A robot's first joint has a hollow reducer, and we need a fixed lining that keeps its grease away from the cables that pass through.

Datum: the underside of a shelf in the base, with up as positive. The shelf has a 50 mm bore, 18 mm long, and four M5 threads on a 70 mm circle in its underside. Screw heads round them leave 122 mm of free diameter. Above the shelf, the reducer's input spins with a 56 mm bore. A lip seal for a 50 mm shaft sits at 127 to 135 mm in the floor of the turntable, whose top is at 136 mm. The turntable turns at up to 110°/s.

Eight cables form a bundle 39 mm across. A bush with a 2 mm wall is pressed into each mouth. Yearly need: 400.

The bundle and the bushes need 39 + 2 × 2 = 43 mm, so the bore is 44 mm. The seal and the shelf set the outside at 50 mm, less 0.04 mm to slide in. That leaves a 3 mm wall, and 3 mm of air to the spinning input.

The lip rubs at only 1.92 rad/s × 25 mm = 0.05 m/s. Plain C45 steel, turned smooth and blackened, is enough, and it stays stiff at this wall over its length. Hollow bar saves boring out the core.

An 84 mm flange, 4 mm thick, lies against the shelf's underside with four 5.5 mm holes, so the tube goes in and comes out from below. Grease can run down outside the tube, and a sliding fit doesn't hold it, so the flange's upper face gets liquid sealant. The tube rises 146 mm from the shelf's underside and ends 10 mm above the turntable's floor, so grease that gets past the lip doesn't run straight into the mouth.

The upper end enters the seal's lip from the open side, and a lip for a 50 mm shaft needs a lead-in down to about 46.5 mm. A 0.6 mm chamfer would leave 48.8 mm, which is 2.3 mm too wide and can damage the seal. So the end has a smooth taper to 46.5 mm, 3 mm long at 30° to the axis. It ends 8 mm above the seal and leaves 0.65 mm of end face outside the bore's chamfer. The upper bush is pressed in once the tube is through, as its rim would otherwise meet the lip first. It comes out again before the tube is drawn, as the lip could catch under that rim.

The model, in build123d:

```python
"""J1 cable tube."""

import math
from typing import NamedTuple
from build123d import *

FIT = 0.04  # taken off a spigot or shaft that slides into an H7 bore
LEAD = 0.6  # lead-in chamfer of bores and spigots
PITCH = {2.5: 0.45, 3: 0.5, 4: 0.7, 5: 0.8, 6: 1, 8: 1.25, 10: 1.5, 12: 1.75, 16: 1.5}  # M16 is the fine thread
CLEAR = {2.5: 2.9, 3: 3.4, 4: 4.5, 5: 5.5, 6: 6.6, 8: 9, 10: 11, 12: 13.5, 16: 17.5}
X = Vector(1, 0, 0)
Z = Vector(0, 0, 1)


def ring(d, count, start=0.0):
    """Points of a bolt circle."""
    return [polar(d / 2, start + 360 * k / count) for k in range(count)]


def polar(r, angle):
    return r * math.cos(math.radians(angle)), r * math.sin(math.radians(angle))


def facing(origin, normal, x_dir=None):
    """The plane of a face that looks along normal."""
    return Plane(origin, x_dir or (Z if abs(normal.X) > 0.5 else X), normal)


def under(z, x=0.0, y=0.0):
    return facing((x, y, z), -Z)


J1_TUBE, J1_TUBE_BORE, J1_TUBE_LENGTH, J1_TUBE_FLANGE, J1_TUBE_HOLES = 50, 44, 146, (84, 4), ring(70, 4, 45)
J1_TUBE_TIP, J1_TUBE_TAPER = 46.5, 30  # diameter of the upper end, and the angle to the axis of the taper that opens the seal's lip


def turned(profile, plane=Plane.XY):
    """The solid of revolution of a closed profile of (r, z)."""
    return Solid.revolve(Face(Wire.make_polygon([(r, 0, z) for r, z in profile])), 360, Axis.Z).moved(plane.location)


class Holes(NamedTuple):
    """Drilled holes that start in plane; tapped ones have a thread's length, and d is then the thread's."""
    name: str
    plane: Plane
    points: list
    d: float
    depth: float
    thread: float = 0
    reamed: bool = False

    drill = property(lambda self: round((self.d - PITCH[self.d]) * 10 + 0.01) / 10 if self.thread else self.d)

    def tools(self):
        r, core = self.d / 2, self.drill / 2
        step = [(core, -self.thread), (r, -self.thread)] if self.thread else []
        profile = [(0, -self.depth - core / math.tan(math.radians(59))), (core, -self.depth), *step, (r, 0.5), (0, 0.5)]
        return [turned(profile, self.plane).moved(Pos(self.plane.from_local_coords(p) - self.plane.origin)) for p in self.points]


def machine(features):
    """Cuts the features from the part that is being built."""
    for feature in features:
        add(feature.tools(), mode=Mode.SUBTRACT, clean=False)


class Turning(NamedTuple):
    """The outside and the bore of a turned piece, each as steps (diameter, from z, to z) in rising z; a bore of 0 is solid."""
    outside: list
    bore: list

    def side(self, steps, way):
        """The half profile of one side as (r, z), with a lead-in on each corner that stands out."""
        points = []
        for k, (d, z0, z1) in enumerate(steps):
            for z, other, along in ((z0, k - 1, 1), (z1, k + 1, -1)):
                proud = d >= 10 and (not 0 <= other < len(steps) or way * (d - steps[other][0]) > 2 * LEAD)
                points += [(d / 2 - way * LEAD, z), (d / 2, z + along * LEAD)][::along] if proud else [(d / 2, z)]
        return points

    def solid(self):
        return turned(self.side(self.outside, 1) + self.side(self.bore, -1)[::-1])


def cable_tube(d, bore, length, flange):
    """A tube that stands on z = 0 with its flange below."""
    return Turning([(flange[0], -flange[1], 0), (d - FIT, 0, length)], [(bore, -flange[1], length)])


J1_TUBE_BLANK = cable_tube(J1_TUBE, J1_TUBE_BORE, J1_TUBE_LENGTH, J1_TUBE_FLANGE)
J1_TUBE_DRILLING = [Holes("screw holes", under(-J1_TUBE_FLANGE[1]), J1_TUBE_HOLES, CLEAR[5], J1_TUBE_FLANGE[1] + 1)]
blank = J1_TUBE_BLANK
drilling = J1_TUBE_DRILLING
slope = math.tan(math.radians(J1_TUBE_TAPER))
lead_in = turned([(J1_TUBE_TIP / 2 - slope, J1_TUBE_LENGTH + 1), (J1_TUBE_TIP / 2 + 4 * slope, J1_TUBE_LENGTH - 4),
                  (J1_TUBE_TIP / 2 + 4 * slope, J1_TUBE_LENGTH + 1)])  # what the taper takes off; it runs out past the tube's outside

with BuildPart() as piece:
    add(blank.solid())
    add(lead_in, mode=Mode.SUBTRACT)
    machine(drilling)

result = piece.part
```
